Water for a firefighting lance leaves a valve with a G1 female port, 16 mm deep and 25 mm in bore. The lance itself is a carbon tube, 42 mm inside and 46 outside, on the same axis. We need the piece that connects them. A standard G1 bonded seal, 2.5 mm thick, goes on the valve's face. The joint must hold a 16 bar test, carry water and foam outdoors, and let a fitter tighten it with a spanner. 300 a year.

Pressure tries to pull the tube off with 1.6 MPa × 1,385 mm² = 2.2 kN. A glued plug, 41.8 mm in diameter and 60 mm long, spreads that over 7,900 mm², only 0.28 MPa. That makes a thread in the carbon unnecessary.

Every face but the two spanner flats is round about one axis, so it is turned from 6061-T6 bar, and the flats are milled. The G1 thread reaches 18 mm from the flange. With the seal in between it enters 15.5 mm, which stays off the bottom of the port. A 33.6 mm shoulder beside the flange centres the seal, and a relief lets the thread run out.

The flange is 52 mm across, so the tube's end butts on it, and two flats at 46 mm take the spanner. Inside, the 25 mm bore opens over a short cone to 37.8 mm, which leaves a 2 mm wall in the glued length. It is anodised, with masking.

The model, in FreeCAD:

```python
"""Lance tail."""

import FreeCAD as App
import Part
from FreeCAD import Vector

SIDES = (1, -1)
G1 = 33.25  # outside diameter of the ISO 228 G1 pipe thread
BOND = 0.2  # on the diameter of a bonded socket


def brick(x0, x1, y0, y1, z0, z1):
    return Part.makeBox(abs(x1 - x0), abs(y1 - y0), abs(z1 - z0), Vector(min(x0, x1), min(y0, y1), min(z0, z1)))


def revolved(points):
    corners = [Vector(r, 0, z) for r, z in points]
    face = Part.Face(Part.makePolygon(corners + corners[:1]))
    return face.revolve(Vector(0, 0, 0), Vector(0, 0, 1), 360)


WATER_D = 25
TAIL_FLANGE = 10
LAP = 60
LANCE_BORE = 42
LAP_R = (LANCE_BORE - BOND) / 2
TAIL_D, SEAL_SEAT = 52, (33.6, 2.2)  # a shoulder centres the bonded seal
TAIL_THREAD = [(14.9, -18), (G1 / 2, -16.3), (G1 / 2, -SEAL_SEAT[1] - 4.15), (14.9, -SEAL_SEAT[1] - 4.15), (14.9, -SEAL_SEAT[1]), (SEAL_SEAT[0] / 2, -SEAL_SEAT[1]), (SEAL_SEAT[0] / 2, 0), (TAIL_D / 2, 0)]
TAIL_LAP = [(LAP_R - 1, TAIL_FLANGE + LAP), (LAP_R, TAIL_FLANGE + LAP - 1), (LAP_R, TAIL_FLANGE), (TAIL_D / 2, TAIL_FLANGE)]
TAIL_BORE = [(LAP_R - 2, TAIL_FLANGE + LAP), (LAP_R - 2, TAIL_FLANGE + 8), (WATER_D / 2, TAIL_FLANGE)]
LANCE_TAIL = [(WATER_D / 2, TAIL_THREAD[0][1]), *TAIL_THREAD, *TAIL_LAP[::-1], *TAIL_BORE]
TAIL_FLATS = (46, -1, TAIL_FLANGE + 1)

body, (across, low, high) = revolved(LANCE_TAIL), TAIL_FLATS
for s in SIDES:
    body = body.cut(brick(s * across / 2, s * across, -across, across, low, high))

result = body
Part.show(result)
```
